- Joins a robot's 1.4 kg camera head to the output of its tilt joint.
- Datum: the tilt axis at the end of the joint's spigot; y toward the joint, z up.
- Spigot: 23.96 mm across, with a flat at z = 5.5 holding two M3 threads at x = ±7.5, y = 3.5. Between them a slot 6.5 mm wide runs from the spigot's end to y = 8, for the socket's lead. A nut at the spigot's root begins at y = 13.
- An electrical socket faces the spigot: oblong base 12 x 8, 1.5 thick, its long end pointing down.
- Head: flat underside at z = 21, holes for M3 at x = ±14, y = 7.5, and over the spigot's threads at x = ±7.5, y = 3.5, and a lead hole 8 across at y = 4.2. A wall of the head stands at y = -6.5.
- Torque: up to 8.8 N m, both ways, without play.
- Rain. 200 a year.

Play at this joint would shake the zoom picture, so the spigot is not just pushed in. It sits in a 24 mm bore with a matching flat, and two M3 screws from above draw flat onto flat. At 8.8 N m the 15 mm between them means about 590 N a screw, which M3 holds.

The lug is milled from 7075-T6 plate, 18 mm thick and 36 wide. The port is 12.5 mm deep, so the face stays 0.5 mm short of the nut. Behind it are 5.5 mm of metal, which leaves 1 mm to the head's wall. An oblong recess 1.5 mm deep in the port's floor clocks the socket.

From the top come the two clearance holes, the 8 mm hole for the lead, and two M3 threads 7.5 mm deep. These hold the lug to the head by themselves while the joint is being fitted. Against rain, the spigot in its port and the lug's top under the head each go together on a film of liquid gasket, and all four screws get sealing thread locker.

The model, in OpenSCAD:

```openscad
// Head lug.

$fn = 96;

MODULE_D = 40;
PORT_D = 24;
PORT_FLOOR = 7.5;
MODULE_STEP = 90;  // sets the port off along the tilt axis: its floor lies at y = PORT_FLOOR - MODULE_STEP
PORT_SCREWS = [[11, -7.5], [11, 7.5]];
PORT_FLAT = 5.5;  // they draw the spigot's flat onto the port's
LINK_D = 8;
LINK_BASE = [12, 1.5];
TUNNEL_Z = 21;
LUG_FACE_Y = MODULE_D / 2 - MODULE_STEP;
LUG_T = 18;
LUG_L = 36;
LUG_BOTTOM = -17;
LUG_R = 6;
LUG_PINS = [for (p = PORT_SCREWS) [p[1], p[0] - MODULE_STEP]];
LUG_SCREWS = [for (x = [-14, 14]) [x, LUG_FACE_Y - 5]];
LUG_LEAD = [0, PORT_FLOOR + 4.2 - MODULE_STEP];
M3 = 3;
M3_PITCH = 0.5;
M3_CLEAR = 3.4;
RIBBON_HOLE = 8;
eps = 0.01;

// What a cutter of this radius reaches of a room.
module rounded(r) {
    offset(r = r) offset(delta = -r) children();
}

// Holes that go down from the top face.
module holes(points, d, depth) {
    for (p = points)
        translate([p[0], p[1], TUNNEL_Z - depth])
            cylinder(d = d, h = depth + eps);
}

// A blind thread, drilled two pitches deeper.
module tapped(points, d, pitch, depth) {
    holes(points, d, depth);
    holes(points, d - pitch, depth + 2 * pitch);
}

module port_outline(d) {
    rounded(2.4)
        difference() {
            circle(d = d);
            translate([-d, PORT_FLAT]) square([2 * d, d]);
        }
}

// The oblong foot of a link socket, which reaches away from the port's flat.
module link_base() {
    hull()
        for (y = [0, LINK_D - LINK_BASE[0]])
            translate([0, y]) circle(d = LINK_D);
}

// Sinks a port down to its floor, with its flat toward y and a seat that clocks the connector.
module port() {
    linear_extrude(MODULE_D / 2 - PORT_FLOOR + eps) port_outline(PORT_D);
    translate([0, 0, -LINK_BASE[1]])
        linear_extrude(LINK_BASE[1] + eps) link_base();
}

module lug_outline() {
    hull() {
        for (x = [-1, 1])
            translate([x * (LUG_L / 2 - LUG_R), LUG_BOTTOM + LUG_R]) circle(LUG_R);
        translate([-LUG_L / 2, LUG_BOTTOM + LUG_R])
            square([LUG_L, TUNNEL_Z - LUG_BOTTOM - LUG_R]);
    }
}

// Takes the tilt joint's spigot, under the head.
//
// The origin lies on the tilt axis, 82.5 toward the joint from the brief's datum, so the port's floor is at y = -82.5.
module head_lug() {
    difference() {
        translate([0, LUG_FACE_Y, 0])
            rotate([90, 0, 0])
                linear_extrude(LUG_T) lug_outline();
        translate([0, PORT_FLOOR - MODULE_STEP, 0])
            rotate([90, 0, 180])
                port();
        holes(LUG_PINS, M3_CLEAR, TUNNEL_Z);
        holes([LUG_LEAD], RIBBON_HOLE, TUNNEL_Z);
        tapped(LUG_SCREWS, M3, M3_PITCH, 7.5);
    }
}

head_lug();
```
